Design the axle for a chain sheave at the head of a lifting mast. The chain passes over it with 17.5 kN in each strand, both pulling down.

The sheave turns on two roller bearings of 25 mm bore, each 18 wide, flush with the faces of its 44 mm hub. It runs between two cheeks, each 15 thick and 48 apart, with 25 mm holes. The pin does not turn with the sheave. It carries full load on every lift.

The whole block is built on the bench, then lowered into a window 96 mm wide, centred on the sheave; the pin lies inside that window. It should come out again for bearing changes. 200 a year.

Bending between the cheeks is the hard case. Each bearing passes on 17.5 kN, 18.5 mm from the middle of its cheek: 17,500 × 18.5 / 1,527 = 212 MPa on a 25 mm pin. The load comes on with every lift, so the pin is 42CrMo4, not plain steel. It is turned from bar in two set-ups.

The shank is 24.96 mm, which slides into bearings and cheeks by hand. A head 32 across and 4 thick stops it at one side, and a groove for a standard 25 mm circlip holds it at the other, so once the block is lifted out, the pin comes out with one pair of pliers.

The cheeks measure 78 mm outside, which leaves 9 mm at each end in the window. The head takes 4 mm and the grooved end 6. The groove starts 0.6 mm beyond the cheek, so the clip always goes in, and it lies outside the loaded length.

The part in CadQuery (millimetres):

```python
"""Sheave pin."""

import cadquery as cq

SHEAVE_GAP = 48
SHEAVE_CHEEK_T = 15
SHEAVE_PIN_D = 25

HOUSING_W = SHEAVE_GAP + 2 * SHEAVE_CHEEK_T

edge = 0.5
pin_r = (SHEAVE_PIN_D - 0.04) / 2

# half section of corners (radius, z), with a chamfer at each end
profile = [
    (0, -4),
    (32 / 2 - edge, -4),
    (32 / 2, -4 + edge),
    (32 / 2, 0),
    (pin_r, 0),
    (pin_r, HOUSING_W + 0.6),
    (23.9 / 2, HOUSING_W + 0.6),
    (23.9 / 2, HOUSING_W + 1.9),
    (pin_r, HOUSING_W + 1.9),
    (pin_r, HOUSING_W + 6 - edge),
    (pin_r - edge, HOUSING_W + 6),
    (0, HOUSING_W + 6),
]

result = cq.Workplane("XZ").polyline(profile).close().revolve(360, (0, 0), (0, 1))
```
